An encoder reads a rover wheel's steering angle through a pair of gears, and this is the small one on the encoder's 3.175 mm shaft. It meshes with an aluminium gear of 48 teeth, module 0.8, 20° pressure angle and 5 mm face width, at a centre distance of 25.6 mm. The end of the encoder's fixed bush is the datum: the large gear's mid-plane lies 10.25 mm below it, and there is free space to 20 mm. The shaft is plain and round, and ends 13.75 mm below the datum. The small gear turns up to 135° each way under almost no torque, without grease, and must never slip, as the angle is absolute. We need 80 a year.

The centre distance settles the teeth: 2 x 25.6 / 0.8 = 64, less 48, leaves 16. Each tooth is 0.08 mm thin, so that the pair does not bind at the nominal distance.

The face is 7 mm wide against the other gear's 5 mm, so the mesh keeps its full width if the encoder sits up to 1 mm high or low. Brass runs dry against aluminium without galling.

A hub 6 mm long carries an M2.5 set screw that holds the plain shaft. It is 10.4 mm across, just under the 10.8 mm root circle, so the hob can run out over it. The bore is 3.2 mm. Blank, bore and hub are turned first, then the teeth are hobbed. In all it is 13 mm long and clears the bush by 0.75 mm.

CAD program (CadQuery, mm):

```python
"""Encoder pinion. z = 0 is its toothed end, 13.75 mm below the end of the encoder's bush; the hub points up toward the bush."""

import math
import cadquery as cq

MODULE = 0.8
PINION_TEETH = 16
BACKLASH = 0.08
PINION_T = 7
PINION_HUB = (10.4, 6)


def spur_outline(teeth):
    """Involute teeth of 20 degrees, with a tooth on +x."""
    pitch = MODULE * teeth / 2
    base, tip, root = pitch * math.cos(math.radians(20)), pitch + MODULE, pitch - 1.25 * MODULE

    def polar(r, angle):
        return r * math.cos(angle), r * math.sin(angle)

    def flank(r, tooth, hand):
        roll = math.acos(min(base / r, 1))
        half = (math.pi * MODULE / 2 - BACKLASH) / (2 * pitch) + math.tan(math.radians(20)) - math.radians(20) - math.tan(roll) + roll
        return polar(r, 2 * math.pi * tooth / teeth + hand * half)

    start = max(base, root)
    outline = cq.Workplane("XY").moveTo(*flank(root, 0, -1))
    for k in range(teeth):
        if start > root:
            outline = outline.lineTo(*flank(start, k, -1))
        outline = (
            outline.threePointArc(flank(pitch, k, -1), flank(tip, k, -1))
            .threePointArc(polar(tip, 2 * math.pi * k / teeth), flank(tip, k, 1))
            .threePointArc(flank(pitch, k, 1), flank(start, k, 1))
        )
        if start > root:
            outline = outline.lineTo(*flank(root, k, 1))
        outline = outline.threePointArc(polar(root, 2 * math.pi * (k + 0.5) / teeth), flank(root, k + 1, -1))
    return outline.close()


pinion = (
    spur_outline(PINION_TEETH)
    .extrude(PINION_T)
    .union(cq.Workplane("XY").circle(PINION_HUB[0] / 2).extrude(PINION_T + PINION_HUB[1]))
    .cut(cq.Workplane("XY").circle(3.2 / 2).extrude(PINION_T + PINION_HUB[1]))
)
set_screw = (
    cq.Workplane("XZ", origin=(0, 0, PINION_T + PINION_HUB[1] / 2))
    .circle(2.5 / 2)
    .extrude(-PINION_HUB[0])
)

result = pinion.cut(set_screw)
```
